- Fills the gap between a small camera and the wall beside it, and holds the camera by friction at the angle set by hand.
- Datum: the pivot's axis and the camera's side face. "Up" is the middle of the tilt range.
- The wall stands 3 mm from the camera and is 3.2 mm thick. It has an opening of 10.5 × 13 mm with R3 corners, centred 2.5 mm up from the pivot and narrowing 3° away from the camera.
- An M2 screw enters the camera at the pivot, with a 5 mm spring washer. A second sits 5 mm from it and swings with the camera. Heads are 3.8 mm across.
- Tilt must stop at 20° either side of the middle.
- The camera weighs 9 g; at 5 g it turns on the pivot with under 5 mN m.
- Two a camera, 100,000 a year.

Friction and a little spring are what hold the angle, so the insert is soft: TPU, injection moulded. A 14 × 19 mm pad, 3 mm thick, fills the gap. The screws press it against the camera's side.

It must not turn with the camera. A key on its back fits the wall's opening with 0.05 mm of play a side and the same 3° taper, which is also its draft. The key is hollow, with walls of 1 to 1.25 mm. That leaves a room of about 7.9 × 10.4 mm for the washer and both heads, and the swinging head just passes: at 20° it reaches 5 × sin 20° + 1.9 = 3.6 mm to the side, with 3.95 mm there.

The floor has a 2.2 mm hole for the pivot and a curved slot at 5 mm radius, 37.7° long between its end centres. The slot's ends stop the second screw, so no other stop is needed. The 2 mm screw has 0.1 mm of play in each end, which is 1.1° at 5 mm radius, so a slot of the full 40° would stop the camera at 21.1° either side instead of 20°.

CAD program (build123d, mm):

```python
"""Camera insert. A friction pad for the camera's side, keyed into the wall beside it (the cheek). The ends of its slot stop the tilt.
The origin is on the pivot's axis, in the camera's side face; y is up and z points to the wall."""

import math
from build123d import *

M2_CLEAR = 2.2
CHEEK_X = 12.5
CHEEK_T = 3.2
CAST_DRAFT = 3
CAMERA_RANGE = (0, 40)
LOCK_R = 5  # from the pivot to the second screw, which runs in a slot
KEY_SIZE = (10.5, 13)
KEY_R = 3
KEY_PLAY = 0.05
KEY_WALL = 1.2
INSERT_SIZE, INSERT_R = (14, 19), 4
CAMERA_W = 19
INSERT_T = CHEEK_X - CAMERA_W / 2

lean, end = math.tan(math.radians(CAST_DRAFT)), INSERT_T + CHEEK_T
with BuildPart() as pad:
    for size, radius, y, steps, mode in ((INSERT_SIZE, INSERT_R, 0, [(0, lean * INSERT_T), (INSERT_T, 0)], Mode.ADD),
                                         (KEY_SIZE, KEY_R, LOCK_R / 2, [(INSERT_T, KEY_PLAY), (end, KEY_PLAY + lean * CHEEK_T)], Mode.ADD),
                                         (KEY_SIZE, KEY_R, LOCK_R / 2, [(INSERT_T, KEY_WALL + 0.1), (end, KEY_WALL)], Mode.SUBTRACT)):
        for z, inset in steps:
            with BuildSketch(Plane.XY.offset(z)):
                with Locations((0, y)):
                    RectangleRounded(*(side - 2 * inset for side in size), radius - inset)
        loft(mode=mode)
    with BuildSketch():
        Circle(M2_CLEAR / 2)
        sweep_angle = CAMERA_RANGE[1] - CAMERA_RANGE[0] - math.degrees((M2_CLEAR - 2) / LOCK_R)  # less the 2 mm screw's play in both ends
        SlotArc(Edge.make_circle(LOCK_R, start_angle=90 - sweep_angle / 2, end_angle=90 + sweep_angle / 2), M2_CLEAR)
    extrude(amount=INSERT_T, mode=Mode.SUBTRACT)

result = pad.part
```
